Behind the roller of a robot vacuum, grit that the bristles throw back must not escape under the machine. This strip stops it and leads it up into the roller's tunnel.

Sizes are from the roller's axis, rearward, and up from the floor.
- Roller: 38 mm across its tips, 154 mm long, axis 18 mm up. It sweeps rearward.
- The cover behind the roller has a flat underside 6 mm up, from 17 to 20 mm behind the axis. Its opening is 156 mm long.
- The strip must touch hard floors along the roller's whole length, and yield to sills and carpet.
- Speed 0.26 m/s, dry floors.
- Quantity: 30,000 a year.

The same section serves along the whole length, so the strip is an extruded rubber profile cut to 154 mm, the length of the roller.

A flat back, 4 mm wide and 1.2 mm thick, is glued under the cover. It bonds on about 3 mm of width, and overhangs the opening by 1.2 mm to bring the lip close to the roller. Its nearest corner stays 0.8 mm outside the tips' circle.

From there a lip 8 mm long leans forward at about 50° to the vertical, like the edge of a dustpan, so dirt rides up it. It thins from 1.3 to 1.0 mm, and therefore bends easily when a sill meets it. Free, its tip would be 0.3 mm below the floor. That keeps it in touch on slightly uneven boards.

The lean keeps the lip from catching. Pushed tip first, it slides only while friction stays below the tangent of its lean. At 32° that would be 0.6, and rubber on a dry hard floor can reach 0.8 or more: the tip would dig in and fold back under the strip. At 50° it slides up to a friction of 1.2. Its tip lies about 11 mm behind the roller's axis, and the lip clears the roller's tips by 1 mm.

The part in build123d (millimetres):

```python
"""Scraper. The origin is on the floor under the roller's axis: x forward, y up, z along the roller."""

from build123d import *

WIPE = 0.3
ROLLER_HALF = 77
GUARD_LOW = 6


def level(z):
    return Plane.XY.offset(z)


# the lip leans about 50 degrees, so that its tip slides on dry floors and doesn't dig in
SCRAPER_SECTION = [(-19.8, GUARD_LOW), (-19.8, GUARD_LOW - 1.2), (-17.6, GUARD_LOW - 1.2), (-11, -WIPE), (-10.4, 0.5), (-15.8, GUARD_LOW - 1), (-15.8, GUARD_LOW)]


def profile(section):
    with BuildSketch(level(-ROLLER_HALF)) as sketch:
        Polygon(*section, align=None)
    extrude(sketch.sketch, 2 * ROLLER_HALF, dir=(0, 0, 1))


with BuildPart() as scraper:
    profile(SCRAPER_SECTION)

result = scraper.part
```
